A crusher's feed hopper has an open mouth 630 mm long and 800 mm wide outside, made of 8 mm plate, and falling lumps of up to 150 mm knock its edges. This piece stiffens one 630 mm side; it lies against the plate's outer face, level with the top edge, and meets the pieces along the 800 mm sides at closed corners, in a frame that stands 50 mm out all round. Rain and dust reach it from every side, and two go on each of 60 machines a year.

A free plate edge bends easily, so I give it a rim of 50 x 50 x 5 mm steel angle. One leg lies flat, level with the hopper's top, and the other hangs down at the outside. Neither leg stands up, so rain can't collect in it.

The angle's second moment is about 11 cm⁴. A 50 mm strip of the 8 mm wall has 0.2 cm⁴, so the rim is some fifty times stiffer against a sideways knock.

The stock is sawn with a 45° mitre at each end, 730 mm long at the outside and 630 mm at the hopper. The mitres close the corners without notching. It is mild steel, welded on and painted.

The model, in OpenSCAD:

```openscad
// Rim side, stood on end: z runs along the bar, x from its outside to the hopper, and y down from the hopper's top.

$fn = 96;

HOPPER_X = [-520, 110];
RIM_W = 50;
RIM_T = 5;
ANGLE_BAR = [[0, 0], [RIM_W, 0], [RIM_W, RIM_T], [RIM_T, RIM_T], [RIM_T, RIM_W], [0, RIM_W]];
length = HOPPER_X[1] - HOPPER_X[0] + 2 * RIM_W;

// side view of the bar, mitred at 45 degrees at both ends
module mitred() {
    translate([0, RIM_W, 0])
        rotate([90, 0, 0])
            linear_extrude(height = RIM_W)
                polygon([[0, 0], [RIM_W, RIM_W], [RIM_W, length - RIM_W], [0, length]]);
}

intersection() {
    linear_extrude(height = length)
        polygon(ANGLE_BAR);
    mitred();
}
```
